- The gripping face of a robot hand's palm: goods are pressed against it by the fingers and must not slip.
- It sits on a rigid plastic carrier. From the carrier's face (datum) a plateau rises 3.8 mm, 56 wide and 8.5 high, with 3 mm corners.
- The carrier's face is 82 wide at its top edge, 77.2 at its bottom edge and 30.5 high. The plateau's lower edge is 11.5 above the bottom edge.
- Load: 30 N straight in, plus the drag of goods being pulled away.
- Room: no more than 10 mm in front of the carrier's face.
- Dry indoor air, cardboard and household goods.
- 300 pieces a year; it wears, so it should be replaceable.

Grip and give call for rubber, and NBR pressed in a simple two-part mould suits 300 a year. The pad is glued to the carrier, with 0.05 mm left round the plateau for the adhesive. A worn pad is peeled off and a new one glued on.

It stands 6.8 mm high, but the plateau fills its middle, so the rubber under the crest is only 3 mm thick. Goods feel a soft surface without sinking away. The crest is about 60 × 8.5 mm, so 30 N presses it with only 0.06 MPa.

From the crest the faces slope down to the rim, and each long slope has four lens-shaped grooves, up to 0.75 mm deep, to give edges that resist sliding. The rim rises straight for 0.9 mm before the slope begins, because a feather edge would tear and lift. It stays 0.6 mm inside the carrier's outline.

The part in CadQuery (millimetres):

```python
"""Palm pad, placed as in the hand: the carrier's face is the plane y = -16.5, with its bottom edge at z = 84; the pad stands out toward -Y, and Z points up."""

import cadquery as cq

GLUE = 0.05
SKIRT = 0.9  # a rubber pad's rim, in place of a feather edge
CARRIER_FACE = -16.5
PLATEAU_FACE = -20.3
PAD_FACE = -23.3
PLATEAU_X = 28
PAD_RIM, PAD_CREST = ((41, 114.5), (38.6, 84)), ((30.5, 104), (29.5, 95.5))
EAST = (1, 0, 0)


def cushion(rim, crest, face, top):
    """A pad that rises straight from the plane y = face, and then tapers from its rim to its crest at y = top."""
    return (
        cq.Workplane("XZ", origin=(0, face, 0))
        .placeSketch(
            rim,
            rim.moved(cq.Location((0, 0, SKIRT))),
            crest.moved(cq.Location((0, 0, face - top))),
        )
        .loft(ruled=True)
    )


def pad_outline(corners, radius, inset=0):
    (top_x, top), (bottom_x, bottom) = corners
    top_x, top, bottom_x, bottom = top_x - inset, top - inset, bottom_x - inset, bottom + inset
    points = [(bottom_x, bottom), (top_x, top), (-top_x, top), (-bottom_x, bottom)]
    return cq.Sketch().polygon([*points, points[0]]).vertices().fillet(radius)


def plateau(start, end, play=0):
    bottom, top = PAD_CREST[1][1], PAD_CREST[0][1]
    return (
        cq.Workplane("XZ", origin=(0, end, (bottom + top) / 2))
        .rect(2 * (PLATEAU_X + play), top - bottom + 2 * play)
        .extrude(end - start)
        .edges("|Y")
        .fillet(3 + play)
    )


def palm_pad_skin():
    """The palm pad as a whole, with a band of four lens-shaped grooves on each long slope."""
    skin = cushion(pad_outline(PAD_RIM, 4.6, 0.6), pad_outline(PAD_CREST, 2), CARRIER_FACE, PAD_FACE)
    for edge, way, halves in ((0, -1, (21, 25, 24, 22)), (1, 1, (15, 18, 20, 19))):
        rim = cq.Vector(0, CARRIER_FACE - SKIRT, PAD_RIM[edge][1] + 0.6 * way)
        crest = cq.Vector(0, PAD_FACE, PAD_CREST[edge][1])
        outward = cq.Vector(EAST).cross(crest - rim).normalized() * way
        for k, half in enumerate(halves):
            lens = (
                cq.Workplane("XY")
                .moveTo(-half, 0)
                .lineTo(-half, 0.2)
                .threePointArc((0, 1.05), (half, 0.2))
                .lineTo(half, 0)
                .close()
                .revolve(360, (0, 0, 0), (1, 0, 0))
            )
            skin = skin.cut(lens.translate(rim + (crest - rim) * (0.24 + 0.21 * k) + outward * 0.3))
    return skin


result = palm_pad_skin().cut(plateau(PLATEAU_FACE - GLUE, CARRIER_FACE, GLUE))
```
